- Holds the glands through which three single-core 11 kV cables enter a station's base.
- It lies on the outer face of a steel beam's 10 mm web. Datum: middle of the central web opening; x along the beam, z up.
- Web openings: 115 mm across, at x −165, 0 and 165, z 0. The gland nuts lie inside them. Threads can be cut anywhere else in the web.
- Each gland needs an 85 mm hole in line with its opening.
- The beam's flanges limit the height, at z −103 and z 127. Another plate begins at x 307.
- The cables are clamped further up, so their weight doesn't hang here.
- Rain splash and wet soil; the joint guards a compartment that must reach IP23.
- 150 stations a year, one plate in each.

The plate only has to stay flat and tight round three large holes, since the cables are held elsewhere. I use 3 mm aluminium 5052, laser-cut and powder coated. Tightening a gland scrapes the coat at the hole's edge, and there aluminium doesn't rust as steel would in wet soil.

At 540 × 186 mm it covers the web openings with 47 mm to spare at the ends and 35 mm above and below. It still fits between the flanges and stops 37 mm before the next plate.

Seven M6 screws hold it, in two rows 79 mm above and below the middle. Their centres stay at least 21 mm from the edge of any web opening, so every thread has solid steel round it. There is no gasket, so IP23 at this joint is to be tested. The three gland holes are 85 mm and lie on the centres of the openings, which leaves 15 mm all round behind the plate for nut and socket.

CAD program (build123d, mm):

```python
"""MV gland plate."""

from functools import cache
from build123d import *

NY = (0, -1, 0)
CLEAR = {3: 3.4, 4: 4.5, 5: 5.5, 6: 6.6, 8: 9, 10: 11, 12: 13.5, 16: 17.5}
GLAND_T = 3
MV_GLAND = (854, 113, 540, 186, [(x, 0) for x in (-165, 0, 165)], 85, [(x, -79) for x in (-255, -128, 128, 255)] + [(x, 79) for x in (-255, 0, 255)])


def bosses(d, points, along, length, mode=Mode.ADD):
    """Round features that start at the points."""
    with Locations(*[Plane(p, z_dir=along) for p in points]):
        Cylinder(d / 2, length, align=(Align.CENTER, Align.CENTER, Align.MIN), mode=mode)


def holes(d, points, along, depth):
    bosses(d, points, along, depth, Mode.SUBTRACT)


def at_y(y, points):
    return [(x, y, z) for x, z in points]


def gland_plate(gland):
    _, _, width, height, cables, d, screws = gland
    with BuildPart() as part:
        with BuildSketch(Plane.XZ):
            RectangleRounded(width, height, 3)
        extrude(amount=GLAND_T)
        holes(d, at_y(0, cables), NY, GLAND_T)
        holes(CLEAR[6], at_y(0, screws), NY, GLAND_T)
    return part.part


@cache
def make_mv_gland_plate():
    return gland_plate(MV_GLAND)


result = make_mv_gland_plate()
```
